Between the live contacts and the rocker of a door switch there must be a barrier, and it also carries the rocker's pivot. Datum: pivot axis, mid-width; x along the rocker, y along the axis.

- Pivot pin 2.5 x 23.8. Load on the rocker: 100 N rearward, at mid-width or near its side at y 13.3.
- The rocking actuator is 19.5 wide and swings 8 degrees each way. Its tube, 7.2 across at y -3, and two legs, 2 x 1.8 at (11.5, 7.8) and (-11.5, -7.8), pass through the barrier.
- The barrier is clamped between a housing shoulder 9 behind the axis and a base wall 11 behind it, in a pocket 29.8 x 25. In front of the shoulder the bore is 28.7 x 24.2.
- Locating posts 3.1 across at (-7, 1.2) and (9.5, 1.2). Assembly punches pass through at the same places.
- V-0; 100,000 a year.

Barrier and pivot bearings go in one moulding of V-0 nylon with 30% glass, stiff enough for thin walls.

The plate is 2 mm thick and fills the space between shoulder and base wall. Two cheeks rise from it at y ±10.85. They are 20 long at the foot and 3 at the top, like gables, so they stand firm and release from the mould. Each is about 2 thick at the axis. The push at y 13.3 is the worst: it puts 100 x (13.3 + 10.85) / 21.7 = 111 N on the nearer cheek, and on 2 x 2.5 mm that is 22 MPa, against some 80 that such nylon bears when moist. The 2.6 bores give the pin 0.1 of running play and are cored by side pins.

The tube's opening is a slot 7.8 wide. Its round ends are moved 1.55 each way, the tube's swing 11 mm from the axis (11 x tan 8). The legs pass through notches open to the plate's ends. Two 3.2 holes admit the punches first and the locating posts afterwards, so they are closed in the finished switch.

The part in CadQuery (millimetres):

```python
"""Shield. z points forward to the rocker, and its zero lies 2 behind the pivot axis."""

from math import radians, tan
import cadquery as cq

CORE_DRAFT = 1.5
PLAY, RUNNING_PLAY = 0.1, 0.1  # of the plate in its pocket (each side) and a post in its hole, and of the pivot pin in its bearings
STUDS = [(-7, 1.2), (9.5, 1.2)]  # unevenly placed: the base's key posts stand under them
PIVOT_Z = 2
PIVOT_D = 2.5
STROKE = 8
RIM_Z = -14.5
BODY_W = 28
MOUTH_L = 30.2
MOUTH_W = 25.4
SHOULDER_Z = -7
FLANGE_Z = RIM_Z - 0.2  # the base's flange, from which the sides of base wall and plate taper in one line
SPIGOT_L, SPIGOT_W = MOUTH_L - 2 * PLAY, MOUTH_W - 2 * PLAY
WALL_TOP = -9
KEY_D = 3.1  # posts that locate the shield, close its punch holes and let the base in one way only
LANE_Y = 7.8
LEG_X = 11.5
LEG_L = 2.4
LEG_W = 2.2
TUBE_Y = -3
TUBE_D = 7.6
CHEEK_Y, CHEEK_L, CHEEK_T, CHEEK_TOP, CHEEK_TOP_L = 10.85, 20, 2.2, 4.7, 3

narrow = 2 * (WALL_TOP - FLANGE_Z) * tan(radians(CORE_DRAFT))
swing = (PIVOT_Z - WALL_TOP) * tan(radians(STROKE))
thickness = SHOULDER_Z - WALL_TOP

outline = cq.Sketch().rect(SPIGOT_L - narrow, SPIGOT_W - narrow).vertices().fillet(0.5)
shield = (
    cq.Workplane("XY", origin=(0, 0, WALL_TOP))
    .placeSketch(outline)
    .extrude(thickness, taper=CORE_DRAFT)
)

# Openings for the actuator's tube and legs, and for the punches that flare the cap's studs, which the key posts then fill
tube = (
    cq.Workplane("XY", origin=(0, TUBE_Y, WALL_TOP))
    .slot2D(2 * swing + TUBE_D + 0.2, TUBE_D + 0.2)
    .extrude(thickness)
)
lanes = (
    cq.Workplane("XY", origin=(0, 0, WALL_TOP))
    .pushPoints([(SPIGOT_L / 2, LANE_Y), (-SPIGOT_L / 2, -LANE_Y)])
    .box(
        SPIGOT_L - 2 * (LEG_X - swing - LEG_L / 2 - 0.6),
        LEG_W + 0.6,
        thickness,
        centered=(True, True, False),
    )
    .edges("|Z")
    .fillet(0.9)
)
punches = (
    cq.Workplane("XY", origin=(0, 0, WALL_TOP))
    .pushPoints(STUDS)
    .circle((KEY_D + PLAY) / 2)
    .extrude(thickness)
)
shield = shield.cut(tube).cut(lanes).cut(punches)

# Cheeks that carry the pivot pin
for y in (-CHEEK_Y, CHEEK_Y):
    cheek = (
        cq.Workplane("XY", origin=(0, y, SHOULDER_Z))
        .rect(CHEEK_L, CHEEK_T)
        .workplane(offset=CHEEK_TOP - SHOULDER_Z)
        .rect(CHEEK_TOP_L, CHEEK_T - 0.25)
        .loft(ruled=True)
    )
    shield = shield.union(cheek)

pivot = (
    cq.Workplane("XZ", origin=(0, 0, PIVOT_Z))
    .circle((PIVOT_D + RUNNING_PLAY) / 2)
    .extrude(BODY_W / 2, both=True)
)

result = shield.cut(pivot)
```
